- Spreads the light of a small LED board under a slitted cover on top of a cooler, and holds both.
- Datum: centre of the top fin's upper face, z up.
- Cover: 113.4 x 43.4 inside, its roof's underside at z = 11.25, corners open for 3 mm each way. Two 2.9 mm countersunk tapping screws hold it at (±48, 0).
- LED board: 60 x 26 x 1, underside at z = 2.5, with 2.2 mm tapping screws from below at (-25, -7) and (25, 7).
- Top fin: soft aluminium, 0.4 thick, with 7 mm holes at (±50, -14) and (±44, 14) for fastening. The next fin is 2.1 below and has the same holes, so a hook's tip may reach into them.
- Pipe tips, 6 mm round up to z = 3 and tapering to z = 7, stand at (±42, -11.25), (±36, -3.75), (±42, 3.75) and (±36, 11.25).
- Load: 20 N sideways on the cover. Warm, up to 70 °C.
- 100,000 a year.

It must pass light, hide the LEDs and snap on, so it is moulded in milky polycarbonate, a shell with 1.5 walls. It measures 112.9 x 42.9, which leaves 0.25 to the cover all round. Four corner posts fill the cover's open corners and glow there.

Four hooks, 3 wide and 1.2 thick, reach through the fin's holes and catch about 1 mm under it. Bending 1 mm over 10 mm strains them about 1.8%, and a push of only some 5 N each spares the soft fin. A window in the roof above each barb lets the mould form it without a slide.

Sleeves of 6.4 bore round the four outer pipe tips stop a sideways push after about 0.2 mm, so the hooks do not take it all. The cover screws' bosses stand on the fin, so the push of the screwdriver does not bend the roof. Two hanging bosses carry the board. The gate lies in a pocket 0.6 deep, where its stub cannot lift the cover.

CAD program (FreeCAD, mm):

```python
"""Diffuser."""

import FreeCAD as App
import Part
from FreeCAD import Vector
from math import radians, sqrt, tan

HEIGHT = 156
SIDES = (1, -1)
GATE_POCKET, GATE_SINK = 5, 0.6  # a pin gate tears off in a pocket, so its stub does not lift the cover
STACK_W, STACK_D = 115, 45
FIN_T, FIN_PITCH, FINS = 0.4, 2.5, 42
STACK_H = (FINS - 1) * FIN_PITCH + FIN_T
STACK_MIDDLE = 92.5
STACK_Z = STACK_MIDDLE - STACK_H / 2
STACK_TOP = STACK_Z + STACK_H
HOOK_HOLE, HOOK_OUT, HOOK_Y = 7, 8, 14  # the diffuser's hooks go in just outside the outer pipes, where the top fin is stiff
PIPE_PITCH = 7.5
WIDE_LEG, NARROW_LEG = 42, 36
PIPES = [(leg, (k - 1.5) * PIPE_PITCH) for k, leg in enumerate([WIDE_LEG, NARROW_LEG] * 2)]
COVER_T = 0.8
COVER_SCREW_X = 48
DIFFUSER_H = HEIGHT - COVER_T - STACK_TOP
DIFFUSER_WALL, DIFFUSER_PLAY, POST = 1.5, 0.25, 2.8
HOOK_W, HOOK_T, HOOK_BARB, HOOK_PLAY = 3, 1.2, 1, 0.1
SLEEVE_BORE, SLEEVE_WALL = 6.4, 1  # round the four outer pipe tips
HEAD_ROOM = 4.6  # round a cover screw's head, so that it seats on the cover alone
BOARD_T = 1
LIGHT_Z = 2.5
LIGHT_SCREWS = [(-25, -7), (25, 7)]


def cones(points, r1, r2, height, z=0):
    """Equal upright cones, standing on z at each (x, y) point."""
    return [Part.makeCone(r1, r2, height, Vector(x, y, z)) for x, y in points]


def gate_pocket(z, d=GATE_POCKET):
    """Sunk from z; a wider one on the wall's other side keeps the wall even."""
    return Part.makeCone(d / 2 - GATE_SINK, d / 2, GATE_SINK, Vector(0, 0, z - GATE_SINK))


def rounded_block(length, width, radius, height):
    """A drafted block with rounded corners, standing on z = 0."""
    x, y = length / 2 - radius, width / 2 - radius
    outlines = []
    for z in (0, height):
        r = radius - z * tan(radians(1))
        arcs = [Part.makeCircle(r, Vector(cx, cy, z), Vector(0, 0, 1), 90 * k, 90 * (k + 1))
                for k, (cx, cy) in enumerate([(x, y), (-x, y), (-x, -y), (x, -y)])]
        edges = []
        for arc, following in zip(arcs, arcs[1:] + arcs[:1]):
            edges += [arc, Part.makeLine(arc.Vertexes[-1].Point, following.Vertexes[0].Point)]
        outlines.append(Part.Wire(edges))
    return Part.makeLoft(outlines, True, True)


def round_top(solid, radius):
    top = max(solid.Faces, key=lambda face: face.CenterOfMass.z)
    return solid.makeFillet(radius, top.Edges)


HOOKS = [(side * (leg + HOOK_OUT), y) for leg, y in ((WIDE_LEG, -HOOK_Y), (NARROW_LEG, HOOK_Y)) for side in SIDES]
HOOK_FACE = HOOK_Y + sqrt(HOOK_HOLE ** 2 - HOOK_W ** 2) / 2 - 0.05
HOOK_Z = -FIN_T - HOOK_PLAY
HOOK_WINDOW = [(HOOK_FACE, HOOK_Z), (HOOK_FACE + 2, HOOK_Z), (HOOK_FACE + 2.3, DIFFUSER_H), (HOOK_FACE - 0.15, DIFFUSER_H)]
HOOK = [(HOOK_FACE - HOOK_T, HOOK_Z - 2), (HOOK_FACE - 0.3, HOOK_Z - 2), (HOOK_FACE + HOOK_BARB, HOOK_Z - 0.4), (HOOK_FACE + HOOK_BARB, HOOK_Z),
        (HOOK_FACE, HOOK_Z), (HOOK_FACE - 0.15, DIFFUSER_H), (HOOK_FACE - HOOK_T - 0.2, DIFFUSER_H)]


def hook_prism(points, x, y):
    """A hook-wide prism about x from (distance outwards, z) corners, on y's side."""
    side = 1 if y > 0 else -1
    corners = [Vector(x - HOOK_W / 2, side * out, z) for out, z in points]
    return Part.Face(Part.makePolygon(corners + corners[:1])).extrude(Vector(HOOK_W, 0, 0))


length, width = (size - 2 * (COVER_T + DIFFUSER_PLAY) for size in (STACK_W, STACK_D))
roof = DIFFUSER_H - DIFFUSER_WALL
diffuser = round_top(rounded_block(length, width, 2, DIFFUSER_H), 1)

# posts fill the cover's open corners
post = round_top(Part.makeCone(POST / 2, POST / 2 - DIFFUSER_H * tan(radians(0.6)), DIFFUSER_H), 0.6)
corners = [Vector(i * (STACK_W - POST) / 2, j * (STACK_D - POST) / 2, 0) for i in SIDES for j in SIDES]
diffuser = diffuser.fuse([post.translated(corner) for corner in corners])

diffuser = diffuser.cut(rounded_block(length - 2 * DIFFUSER_WALL, width - 2 * DIFFUSER_WALL, 1.5, roof))
diffuser = diffuser.fuse(gate_pocket(roof, GATE_POCKET + DIFFUSER_WALL))
diffuser = diffuser.cut(gate_pocket(DIFFUSER_H))

# bosses for the cover screws stand on the top fin
cover_screws = [(side * COVER_SCREW_X, 0) for side in SIDES]
diffuser = diffuser.fuse(cones(cover_screws, 2.8, 3, roof))
screw_hole = [(1.15, 0), (1.25, roof), (1.3, DIFFUSER_H - 1), (HEAD_ROOM / 2, DIFFUSER_H)]
for (r1, z1), (r2, z2) in zip(screw_hole, screw_hole[1:]):
    diffuser = diffuser.cut(cones(cover_screws, r1, r2, z2 - z1, z1))

boss = roof - LIGHT_Z - BOARD_T
diffuser = diffuser.fuse(cones(LIGHT_SCREWS, 2.2, 2.3, boss, LIGHT_Z + BOARD_T))
diffuser = diffuser.cut(cones(LIGHT_SCREWS, 0.92, 0.85, boss, LIGHT_Z + BOARD_T))

# the pipes take a push from the side off the hooks
sleeves = [(side * leg, y) for leg, y in (PIPES[0], PIPES[-1]) for side in SIDES]
diffuser = diffuser.fuse(cones(sleeves, SLEEVE_BORE / 2 + SLEEVE_WALL - 0.1, SLEEVE_BORE / 2 + SLEEVE_WALL, roof))
diffuser = diffuser.cut(cones(sleeves, SLEEVE_BORE / 2, SLEEVE_BORE / 2 - 0.1, roof))

for x, y in HOOKS:  # hooks catch under the top fin; a window frees each barb
    diffuser = diffuser.cut(hook_prism(HOOK_WINDOW, x, y)).fuse(hook_prism(HOOK, x, y))

result = diffuser.removeSplitter()
Part.show(result)
```
